This arm swings from a drive's shaft and moves two rods; light matters. Datum: shoulder axis; x along the arm, y up, z along the axis from mid-arm.

Shaft flange: 82 mm across, 19 thick, seated at z = −8 from the −z side. Six M8 screws from +z on a 66 circle, first at 30°; 8 mm dowel at (−33,0).

Ball studs: x = 270, seats at z = ±46, balls at ±75. Each has a 13 mm pilot 4 long, a 9 mm waist 13.5 long, then M12 to 33.

Buffers, 20 mm across, at z = −12, meet flats 40 mm off the centreline: above at x = 109, below at x = 84.

Zero mark: 20 mm wide, on the hub's rim, 54° below the arm's centreline; it lines up with the gear case's mark when the arm is level.

Caps: hub, z = 24, 100 mm spigot, six M6 on a 112 circle; tip, x = 283, y = 25, 18 mm spigot, four M4 on 29.

Torque peaks at 400 Nm, a ball takes 3.4 kN. Hot-water jets. 750 yearly.

A closed hollow beam is light and has nothing to trap dirt, and the two capped openings are where a core can be held. So the arm is a sand casting in A356 with one core from hub to tip. Along the beam the walls are about 5 to 7 mm.

One ball's 3.4 kN along the arm, 75 mm off its middle, bends the beam, 39 mm thick outside and 28 inside, to about 50 MPa, and the drive's torque adds some 20. As cast the alloy yields near 80, too close for a load that reverses all day, so the casting is solution treated and aged before machining.

At the hub a 9 mm web lies between the screw heads and the shaft's flange. Each stud hole is bored 13 mm wide for 15 mm before the thread starts, so the pilot centres the stud and the thread stays clear of the bending. Cast lands meet the buffers squarely. Paint covers the outside.

The model, in build123d:

```python
"""Upper arm."""

import math
from functools import cache
from types import SimpleNamespace as Sizes
from build123d import *

ARM = 270
PAIR = 150
ARM_UP = 46
ARM_DOWN = 98
OVERRUN = 1


def polar(radius, angle, about=(0, 0)):
    return about[0] + radius * math.cos(math.radians(angle)), about[1] + radius * math.sin(math.radians(angle))


def circle_of(radius, count, first=0):
    return [polar(radius, first + 360 * k / count) for k in range(count)]


def swung(points, angle):
    """Points (x, y, ...) turned about the origin."""
    c, s = math.cos(math.radians(angle)), math.sin(math.radians(angle))
    return [(x * c - y * s, x * s + y * c, *rest) for x, y, *rest in points]


def corners(length, width, about=(0, 0), *rest):
    return [(about[0] + i * length / 2, about[1] + j * width / 2, *rest) for i, j in ((1, -1), (1, 1), (-1, 1), (-1, -1))]


PITCH = {3: 0.5, 4: 0.7, 5: 0.8, 6: 1, 8: 1.25, 10: 1.5, 12: 1.75, 16: 1.5}
TAP_DRILL = {3: 2.5, 4: 3.3, 5: 4.2, 6: 5, 8: 6.8, 10: 8.5, 12: 10.2, 16: 14.5}
CLEAR = {3: 3.4, 4: 4.5, 5: 5.5, 6: 6.6, 8: 9, 10: 11, 16: 18}
RUN_ON = 3
STOCK = 2.5
DRAFT = math.tan(math.radians(1.5))
LEAD_IN = 0.5
FLANGE_D = 82
FLANGE_Z = 8
FLANGE_BACK = 27
ARM_SCREWS = circle_of(33, 6, 30)
ARM_DOWEL = (33, 0)
MARK_ANGLE = 54
MARK_WIDE = 20
STOP_LAND = (40, 24, 22)
UPPER_STOP = Sizes(angle=180 - ARM_UP - OVERRUN, side=-1, pad=109, foot=(90, 132, (62, 110), (52, 100)), tip=(96, 124, (110, 62), (96, 60)))
LOWER_STOP = Sizes(angle=180 + ARM_DOWN + OVERRUN, side=1, pad=84, foot=(69, 99, (88, 74), (58, 76)), tip=(70, 98, (87, 64), (69, 64)))
HUB_R, HUB_FACE, HUB_BORE, HUB_WEB = 68, 24, 100, 1
SCREW_SEAT = 84  # on the hub's web; it leaves 2 of wall before the arm's hollow
CAP_SCREWS = circle_of(56, 6, 30)
ARM_ROWS = [(14, -63, 63, 23, 5), (45, -52, 55, 23, 4.5), (75, -38, 43, 23, 4), (100, -28, 39, 22.5, 3.6), (125, -19, 38, 22, 3.2),
            (155, -10, 38, 21, 3), (200, -1, 38, 19.5, 2.6), (235, 4, 39, 18.5, 2.3), (262, 5, 42, 18.5, 2.1), (275, 6, 43, 18.5, 2)]
ARM_CORE = [(44, -11, 11, 12, 3), (60, -20, 20, 15, 3), (85, -26, 33, 17, 3.4), (105, -21, 33, 17, 3.2), (125, -13, 33, 16.5, 3),
            (155, -5, 33, 15.5, 2.8), (200, 5, 33, 14, 2.5), (235, 11, 33, 12, 2.2), (258, 17, 33, 8, 2), (272, 18, 32, 7, 2)]
TIP_X, TIP_Y, TIP_R, TIP_FROM, TIP_BORE = 283, 25, 21.5, 252, 18
TIP_SCREWS = circle_of(14.5, 4)
STUD_SEAT = 29  # from a ball's centre to the face that its stud is screwed against
BAR_HALF = PAIR / 2 - STUD_SEAT
BAR_END = [(-13, -13, 6), (12, -13, 6), (12, 13, 6), (-13, 13, 6)]
BAR_SHOULDER = [(-13.7, -13.7, 6), (12.4, -13.7, 6), (12.4, 15, 6), (-13.7, 15, 6)]
BAR_GUSSET = [(-17, -14.2, 7), (12.9, -14.2, 6), (12.9, 23, 6), (-17, 23, 7)]
BAR_MIDDLE = [(-24, -15, 9), (13.5, -15, 6), (13.5, 40, 6), (-24, 40, 9)]
STUD_THREAD = 12
STUD_END = 62
STUD_PILOT = (13, 4)
WAIST_LONG = 13.5
PILOT_DEEP = STUD_PILOT[1] + WAIST_LONG - 2.5
STUD_DEEP = STUD_END - STUD_SEAT + 3


def rounded(points, z=0):
    """A polygon of (x, y, corner radius)."""
    arcs = []
    for before, here, after in zip(points[-1:] + points[:-1], points, points[1:] + points[:1]):
        p = Vector(*here[:2], z)
        a, b = ((Vector(*q[:2], z) - p).normalized() for q in (before, after))
        half = math.acos(a.dot(b)) / 2
        back, r = here[2] / math.tan(half), here[2]
        arcs.append((p + a * back, p + (a + b).normalized() * (r / math.sin(half) - r), p + b * back))
    edges = [e for arc, nxt in zip(arcs, arcs[1:] + arcs[:1]) for e in (Edge.make_three_point_arc(*arc), Edge.make_line(arc[2], nxt[0]))]
    return Face(Wire(edges))


def inset(points, by):
    """The corners of a counter-clockwise rounded polygon, moved inward."""
    out = []
    for before, here, after in zip(points[-1:] + points[:-1], points, points[1:] + points[:1]):
        a, b = (Vector(*here[:2]) - Vector(*before[:2])).normalized(), (Vector(*after[:2]) - Vector(*here[:2])).normalized()
        shift = Vector(-a.Y - b.Y, a.X + b.X) * (by / (1 + a.dot(b)))
        out.append((here[0] + shift.X, here[1] + shift.Y, max(here[2] - by * math.copysign(1, a.cross(b).Z), 2)))
    return out


def flat(points, z=0):
    return Face(Wire.make_polygon([(x, y, z) for x, y in points]))


def broken(profile):
    """A turned profile of (r, z) or (r, z, chamfer), with its chamfers drawn out."""
    out = []
    for before, here, after in zip(profile[-1:] + profile[:-1], profile, profile[1:] + profile[:1]):
        if len(here) == 2:
            out.append(here)
        else:
            out += [tuple(h + (q - h) * here[2] / math.dist(p[:2], here[:2]) for h, q in zip(here[:2], p)) for p in (before, after)]
    return out


def half_section(profile, balls=(), coves=()):
    """The face that is revolved about z. Between points that lie on one of the balls, given by their radii, or on one of the coves (r, z, radius), it runs on that arc."""
    points, edges = [Vector(r, 0, z) for r, z in broken(profile)], []
    arcs = [(Vector(r, 0, z), radius) for r, z, radius in (*((0, 0, radius) for radius in balls), *coves)]
    for a, b in zip(points, points[1:] + points[:1]):
        on = [c + (a + b - c * 2).normalized() * radius for c, radius in arcs if abs((a - c).length - radius) + abs((b - c).length - radius) < 1e-6]
        edges.append(Edge.make_three_point_arc(a, on[0], b) if on else Edge.make_line(a, b))
    return Face(Wire(edges))


def rib_section(x, y0, y1, half, fullness):
    """The arm across x: widest on the parting at z = 0, and leaning in from there."""
    edges = []
    for side in (1, -1):
        points = []
        for k in range(13):
            t = math.pi * k / 12
            reach = (abs(math.cos(t)) ** fullness + math.sin(t) ** fullness) ** (-1 / fullness)
            rise = reach * math.sin(t) * (0 < k < 12)
            points.append(Vector(x, (y0 + y1) / 2 + ((y1 - y0) / 2 - 2 * DRAFT * half * rise) * reach * math.cos(t), side * half * rise))
        edges.append(Edge.make_spline(points, [Vector(0, -2 * DRAFT, side), Vector(0, -2 * DRAFT, -side)]))
    return Face(Wire(edges))


class Tapped(BasePartObject):
    """A tapped hole along -z, with the drilled room under it unless it goes through."""

    def __init__(self, d, depth, through=False):
        under = [(0, -depth)] if through else [(TAP_DRILL[d] / 2, -depth), (TAP_DRILL[d] / 2, -depth - RUN_ON * PITCH[d]), (0, -depth - RUN_ON * PITCH[d] - 0.18 * TAP_DRILL[d])]
        super().__init__(Solid.revolve(half_section([(0, 0), (d / 2, 0), (d / 2, -depth), *under]), 360, Axis.Z), mode=Mode.SUBTRACT)


class Bore(BasePartObject):
    """A flat-bottomed hole along -z, with a lead-in if it takes a fit."""

    def __init__(self, d, depth, lead_in=0):
        mouth = [(d / 2 + lead_in, 0), (d / 2, -lead_in)] if lead_in else [(d / 2, 0)]
        super().__init__(Solid.revolve(half_section([(0, 0), *mouth, (d / 2, -depth), (0, -depth)]), 360, Axis.Z), mode=Mode.SUBTRACT)


DOWN = Rot(180, 0, 0)  # a hole or screw that enters from below


def places(points, z, way=Location()):
    return [Pos(x, y, z) * way for x, y in points]


TIP = Location(Plane((TIP_X, TIP_Y, 0), x_dir=(0, 0, -1), z_dir=(1, 0, 0)))


@cache
def arm_outside():
    with BuildPart() as arm:
        revolve(half_section([(0, -FLANGE_BACK - STOCK), (HUB_R - 1, -FLANGE_BACK - STOCK, 4), (HUB_R, 0), (HUB_R - 1, HUB_FACE + STOCK, 4), (0, HUB_FACE + STOCK)]), Axis.Z)
        loft([rib_section(*row) for row in ARM_ROWS])
        loft([flat(swung(corners(20 - 2 * by, MARK_WIDE - 2 * by, (HUB_R - 6, 0)), -MARK_ANGLE), z) for by, z in ((0.8, -FLANGE_BACK - STOCK), (0, 0), (6, 6))], ruled=True)
        for stop in (UPPER_STOP, LOWER_STOP):
            high, long, wide = STOP_LAND
            land = [(stop.pad + x, -stop.side * y, 3) for x, y in ((long / 2, high), (-long / 2, high), (-long, high - 24), (long, high - 24))][::-stop.side]
            loft([rounded(inset(land, by), z) for by, z in ((DRAFT * wide, -wide), (0, 0), (8, 8))], ruled=True)
        half = [(BAR_GUSSET, 21), (BAR_SHOULDER, 30), (BAR_END, BAR_HALF + STOCK)]
        loft([Pos(ARM, 0) * rounded(rim, z) for rim, z in (*((rim, -z) for rim, z in half[::-1]), (BAR_MIDDLE, 0), *half)], ruled=True)
        add(TIP * Solid.revolve(half_section([(0, TIP_FROM - TIP_X - 6), (TIP_R - 6, TIP_FROM - TIP_X - 6), (TIP_R, TIP_FROM - TIP_X + 8), (TIP_R, STOCK), (0, STOCK + 1)]), 360, Axis.Z))
    return arm.part


@cache
def arm_core():
    """The hollow from hub to tip, with a print at each end"""
    with BuildPart() as core:
        loft([rib_section(*row) for row in ARM_CORE])
        revolve(half_section([(0, HUB_WEB + STOCK), (HUB_BORE / 2 - 4, HUB_WEB + STOCK, 1.5), (HUB_BORE / 2 - STOCK, HUB_FACE + STOCK), (HUB_BORE / 2 - 5, HUB_FACE + 22), (0, HUB_FACE + 22)]), Axis.Z)
        add(TIP * Solid.make_cylinder(TIP_BORE / 2 - 1.5, 50, Plane((0, 0, -22))))
    return core.part


with BuildPart() as arm:
    add(arm_outside())
    add(arm_core(), mode=Mode.SUBTRACT)
    with Locations(Pos(0, 0, HUB_FACE + 5), Pos(0, 0, -FLANGE_BACK - 5) * DOWN):
        Bore(2 * HUB_R + 12, 5)
    with Locations(Pos(0, 0, -FLANGE_BACK) * DOWN):  # pilot for the shaft's flange
        Bore(FLANGE_D, FLANGE_BACK - FLANGE_Z, 1)
    with Locations((0, 0, HUB_FACE)):
        Bore(HUB_BORE, 8, 1)
        Bore(SCREW_SEAT, HUB_FACE - HUB_WEB)
    with Locations(places(ARM_SCREWS, HUB_WEB)):
        Bore(CLEAR[8], HUB_WEB + FLANGE_Z)
    with Locations(places([(-ARM_DOWEL[0], 0)], -FLANGE_Z, DOWN)):
        Bore(8, HUB_WEB + FLANGE_Z, LEAD_IN)
    with Locations(places(CAP_SCREWS, HUB_FACE)):
        Tapped(6, 13.5)
    with Locations(Pos(ARM, 0, BAR_HALF + 5), Pos(ARM, 0, -BAR_HALF - 5) * DOWN):
        Bore(44, 5)
    with Locations(Pos(ARM, 0, BAR_HALF), Pos(ARM, 0, -BAR_HALF) * DOWN):
        Tapped(STUD_THREAD, STUD_DEEP)
        Bore(STUD_PILOT[0], PILOT_DEEP, LEAD_IN)
    with Locations(Pos(TIP_X, 0, 0)):
        Box(10, 120, 120, align=(Align.MIN, Align.CENTER, Align.CENTER), mode=Mode.SUBTRACT)
    with Locations(TIP):
        Bore(TIP_BORE, 9, LEAD_IN)
    with Locations([TIP * at for at in places(TIP_SCREWS, 0)]):
        Tapped(4, 9)

result = arm.part
```
